The shaft of a 42,000 rpm milling spindle holds HSK-E32 tools (taper 1:9.98, 24 mm across at 3.2 mm) and carries motor and tool clamp. Behind its face, an M44 × 1 nut clamps front bearings of 45 mm bore at 30.5 to 66.5 mm, a rotor of 38 mm bore lies at 103.5 to 243.5 mm, rear bearings of 30 mm bore with a 16 mm spacer between them at 288.5 to 330.5 mm, then an encoder wheel and an M30 × 1.5 nut to 359.5 mm; inside, clamping fingers with 21.4 mm heels at 26 to 30 mm pull forward with up to 7.0 kN, and 20 mm disc springs on a 12 mm seat push forward with 3.0 kN from 179 mm on, with a 20.985 mm drawbar nut sliding behind. Loads are 1,000 N across the face and 13.4 Nm, cleaning air must reach the face, and 300 are needed yearly.

Stiffness and hard surfaces matter here more than strength. The side load stresses the shaft most where it narrows to 38 mm for the rotor: 1,000 × 48.5 × 206 / 261 = 38 Nm over 5,400 mm³, only about 7 MPa.

The finger heels bear on a groove wall of at most 70 mm², so 7.0 kN presses with over 100 MPa, and tools wear the taper. 31CrMoV9 is therefore turned, gun-drilled, nitrided with its threads masked, and ground.

A 52 mm collar locates the front bearings. Behind it the diameters fall in steps, so rotor and rear bearings slide on from the rear. The seats are 0.02, 0.06 and 0.01 mm oversize for front bearings, rotor and rear bearings.

The bore is 20.6 mm round the springs and 21 mm for the nut, but only 11 mm ahead of them. That step carries the springs.

Four 2 mm holes bring air from behind the taper to the face. Flats 27 mm across, later hidden under the rear spacer, hold the shaft while the nose nut is tightened.

The part in FreeCAD (millimetres):

```python
"""Shaft."""

import FreeCAD as App
import Part
from FreeCAD import Vector
import math

EDGE = 0.4  # chamfer on turned edges


class Step:
    """One length of a turned face, up to z = to: plain, or tapering to d2."""
    def __init__(self, d, to, edges=(EDGE, EDGE), d2=0):
        self.d, self.to, self.edges, self.d2 = d, to, edges, d2


class Groove:
    def __init__(self, z, width, d):
        self.z = z  # its middle
        self.width = width
        self.d = d  # its floor


def evenly(count, first=0):
    return [first + 360 * k / count for k in range(count)]


def ring(radius, *angles):
    return [(radius * math.cos(math.radians(a)), radius * math.sin(math.radians(a))) for a in angles]


X_SHAFT = -8.5


class Bearing:
    def __init__(self, bore, width, tight):
        self.bore = bore
        self.width = width
        self.tight = tight  # interference on the shaft, more than the ring grows at top speed


FRONT, REAR = Bearing(45, 12, 0.02), Bearing(30, 13, 0.01)  # 71909 and 7006
X_FRONT_PAIR, FRONT_SPACER_L = 22, 12
X_REAR_PAIR, REAR_SPACER_L = 280, 16
X_FRONT_OIL = X_FRONT_PAIR + FRONT.width + FRONT_SPACER_L / 2
X_REAR_OIL = X_REAR_PAIR + REAR.width + REAR_SPACER_L / 2
X_FRONT_SHOULDER = 2 * X_FRONT_OIL - X_FRONT_PAIR
X_REAR_END = 2 * X_REAR_OIL - X_REAR_PAIR
NOSE_THREAD = 44
SHAFT_NOSE_D = 42
X_JACKET = 69
COLLAR_D = 52
X_CORE = 105
CORE_L = 120
ROTOR_BORE = 38
ROTOR_SHRINK = 0.06
BALANCE_L = 10
TAIL_D = 36
WHEEL_L = 17
X_LOCK_NUT = X_REAR_END + WHEEL_L
OVERTRAVEL = 2.5
GUIDE_D = 14
X_GUIDE = 31.5
GUIDE_L = 18
STACK_L = 119.5
X_BAR_NUT = 302
BAR_NUT_D = 21
X_STACK = X_BAR_NUT - STACK_L
SPRING_ROOM, SPRING_SEAT_L = 20.6, 12  # the seat of the disc springs also guides the drawbar at its middle, against whirling
STEM_D = 18.2
ROOT_R = 0.5
HEEL_D = 21.4
HEEL_Z = 26
HEEL_END = 30
HEEL_PLAY = 0.1
GARTER, GARTER_ROOM = Groove(21.5, 3, 17.2), 20.6  # a stretched rubber ring in a round groove draws the fingers in; at speed it lies on the wall of its room
SPACER_D = 19
SPACER_BORE = 15.4
SPACER_Z, SPACER_END, VALVE_LEAD_IN = HEEL_END + HEEL_PLAY, 39.6, 1.2
TAPER, GAUGE_D, GAUGE_Z, TAPER_L, TAPER_ROOM = 1 / 9.98, 24, 3.2, 16.5, 19.5
SHAFT_L, AIR_R = 359.5, 14.2
OUTSIDE = [
    Step(SHAFT_NOSE_D, 14.5),
    Step(NOSE_THREAD, 28.5, (0.6, 0)),
    Step(FRONT.bore + FRONT.tight, X_FRONT_SHOULDER - X_SHAFT, (0.6, 0)),
    Step(COLLAR_D, X_JACKET + 1 - X_SHAFT),
    Step(44, X_CORE - BALANCE_L - X_SHAFT),
    Step(ROTOR_BORE + ROTOR_SHRINK, X_CORE + CORE_L + BALANCE_L + 1 - X_SHAFT),
    Step(TAIL_D, X_REAR_PAIR - X_SHAFT),
    Step(REAR.bore + REAR.tight, X_LOCK_NUT - 3 - X_SHAFT),
    Step(REAR.bore, SHAFT_L, (0, 1)),
]
INSIDE = [
    Step(GAUGE_D + GAUGE_Z * TAPER, TAPER_ROOM, (0.3, 0), d2=GAUGE_D - (TAPER_ROOM - GAUGE_Z) * TAPER),
    Step(GARTER_ROOM, GARTER.z + 1.5, (0.2, 0)),
    Step(STEM_D + 2 * ROOT_R, SPACER_Z),
    Step(SPACER_D, SPACER_END),
    Step(SPACER_BORE, SPACER_END + VALVE_LEAD_IN, (0, 0), d2=GUIDE_D),
    Step(GUIDE_D, X_GUIDE + GUIDE_L + OVERTRAVEL - X_SHAFT, (0, 0)),
    Step(11, X_STACK - SPRING_SEAT_L - X_SHAFT, (0, 0)),
    Step(SPRING_ROOM, X_BAR_NUT - 7 - X_SHAFT, (0, 0)),
    Step(BAR_NUT_D, SHAFT_L),
]
GROOVES = [
    Groove(27.25, 2.5, NOSE_THREAD - 1.5),
    Groove(X_LOCK_NUT - 3 - X_SHAFT, 3, REAR.bore - 2.2),
    Groove(X_FRONT_SHOULDER - X_SHAFT - 1, 2, FRONT.bore - 0.6),
    Groove(X_REAR_PAIR - X_SHAFT + 1, 2, REAR.bore - 0.6),
]
RECESSES = [  # grooves in the bore
    Groove((TAPER_L + TAPER_ROOM) / 2, TAPER_ROOM - TAPER_L, 2 * AIR_R + 0.6),
    Groove((HEEL_Z + SPACER_Z) / 2, SPACER_Z - HEEL_Z, HEEL_D + 0.2),
]
AIR_HOLES = ring(AIR_R, *evenly(4))  # cleaning air holes
SHAFT_FLATS = (27, X_REAR_OIL - X_SHAFT - 7, X_REAR_OIL - X_SHAFT + 7)  # between the rear bearings; they hold the shaft while the nose nut is tightened


def outline(start, steps, side):
    """(radius, z) along a stepped outside (side 1) or bore (side -1), with its proud corners chamfered."""
    points = []
    for before, step, after in zip([None, *steps], steps, [*steps[1:], None]):
        z, r0, r1 = before.to if before else start, step.d / 2, (step.d2 or step.d) / 2
        slope = (r1 - r0) / (step.to - z)
        rise = side * (r0 - (before.d2 or before.d) / 2) if before else math.inf
        fall = side * (r1 - after.d / 2) if after else math.inf
        c0, c1 = (max(0, min(edge, height)) for edge, height in zip(step.edges, (rise, fall)))
        points += [(r0 - side * c0, z), (r0 + slope * c0, z + c0), (r1 - slope * c1, step.to - c1), (r1 - side * c1, step.to)]
    return list(dict.fromkeys((round(r, 4), round(z, 4)) for r, z in points))


def section(points):
    """A face in the XZ plane through (radius, z) points."""
    corners = [Vector(r, 0, z) for r, z in points]
    return Part.Face(Part.makePolygon(corners + corners[:1]))


def groove_section(groove, r):
    """From the floor of a groove to radius r."""
    floor, low, high = groove.d / 2, groove.z - groove.width / 2, groove.z + groove.width / 2
    return section([(floor, low), (r, low), (r, high), (floor, high)])


def half_section():
    profile = section(outline(0, OUTSIDE, 1) + outline(0, INSIDE, -1)[::-1])
    for groove in GROOVES:
        profile = profile.cut(groove_section(groove, COLLAR_D))
    for groove in RECESSES:
        profile = profile.cut(groove_section(groove, 0))
    return profile.Faces[0]


def point_length(d, angle=140):
    return d / 2 / math.tan(math.radians(angle / 2))


def twist_drill(d, depth, x, y):
    body = Part.makeCylinder(d / 2, depth, Vector(x, y, 0))
    point = Part.makeCone(d / 2, 0, point_length(d), Vector(x, y, depth))
    return body.fuse(point)


def flats(across, low, high):
    return [Part.makeBox(2 * across, across, high - low, Vector(-across, y, low))
            for y in (across / 2, -1.5 * across)]


piece = half_section().revolve(Vector(0, 0, 0), Vector(0, 0, 1), 360)
for x, y in AIR_HOLES:
    piece = piece.cut(twist_drill(2, TAPER_L + 1.5, x, y))
for flat in flats(*SHAFT_FLATS):
    piece = piece.cut(flat)

result = piece.removeSplitter()
Part.show(result)
```
